Under a small quadcopter hangs a battery tray, and four of these hold it at its corners.

- Upper face against the frame's bottom plate, lower face against the tray, 36.5 mm apart.
- An M3 screw comes down through the frame and reaches 7.5 mm past the upper face. It also clamps one of the craft's arms.
- An M3 screw comes up through the tray and reaches 6.5 mm past the lower face.
- The posts stand at the corners of a 62 mm square. A battery 45 mm wide slides along the middle between them.
- In a hard landing, battery and payload pull down with 44 N, 18 mm ahead of the square's centre. The front pair takes most of it.
- The tray comes off for service, so the threads are used again and again.
- Needed: 1,200 a year.

The load is small. The front pair carries (31 + 18) / 62 = 79 % of 44 N, about 17 N a post. Even where the thread is cut, 21 mm² of metal remains, which puts the stress below 1 MPa. The threads therefore set the diameter: 6 mm leaves 1.5 mm of wall round an M3.

I turn the post from 6061-T6 bar and tap both ends. Full thread runs 9 mm deep and the drilling 2 mm further, so neither screw bottoms before it clamps. About 13 mm in the middle stays solid.

A 0.3 mm chamfer breaks the outer edges, so that the ends sit flat on the plates. At 6 mm across, each post stays 5.5 mm clear of the battery's side.

A plain round post gives a spanner no hold, so undoing the tray's screw can turn the post off the upper screw and leave an arm loose. I therefore mill two flats, 5 mm across and 8 mm long, at mid-length where it is solid. They leave 26 mm² of metal, more than at the threads. A 5 mm spanner must hold the post there whenever the tray's screw is turned.

CAD program (build123d, mm):

```python
"""Tray post."""

import math
from build123d import *

UP = (Align.CENTER, Align.CENTER, Align.MIN)
PITCH = {2: 0.4, 2.5: 0.45, 3: 0.5, 5: 0.8}
TRAY_POST_L, POST_D, POST_EDGE = 36.5, 6, 0.3  # the bay takes a pack swollen to 31, with its strap
POST_THREAD, POST_RUNOUT, DRILL_POINT = 3, 2, 118  # thread depth in diameters, drilled depth beyond it
FLAT_W, FLAT_L = 5, 8  # across the two flats, and along them: a spanner holds the post while the tray's screw turns


def section(*points):
    """A half section for revolving about z, from (radius, height) points."""
    with BuildSketch(Plane.XZ, mode=Mode.PRIVATE) as profile:
        Polygon(*points, align=None)
    return profile.sketch


d = POST_D
thread = 3
length = TRAY_POST_L

core, deep = (thread - PITCH[thread]) / 2, POST_THREAD * thread
bore = deep + POST_RUNOUT
with BuildPart() as part:
    Cylinder(d / 2, length, align=UP)
    chamfer(part.edges().filter_by(GeomType.CIRCLE), POST_EDGE)
    for z, way in ((0, 1), (length, -1)):
        hole = [(0, 0), (thread / 2, 0), (thread / 2, deep), (core, deep), (core, bore), (0, bore + core / math.tan(math.radians(DRILL_POINT / 2)))]
        revolve(section(*[(r, z + way * h) for r, h in hole]), Axis.Z, mode=Mode.SUBTRACT)
    with Locations(*[(0, way * (FLAT_W + d) / 2, length / 2) for way in (1, -1)]):
        Box(d, d, FLAT_L, mode=Mode.SUBTRACT)  # flats, in the solid middle

result = part.part
```
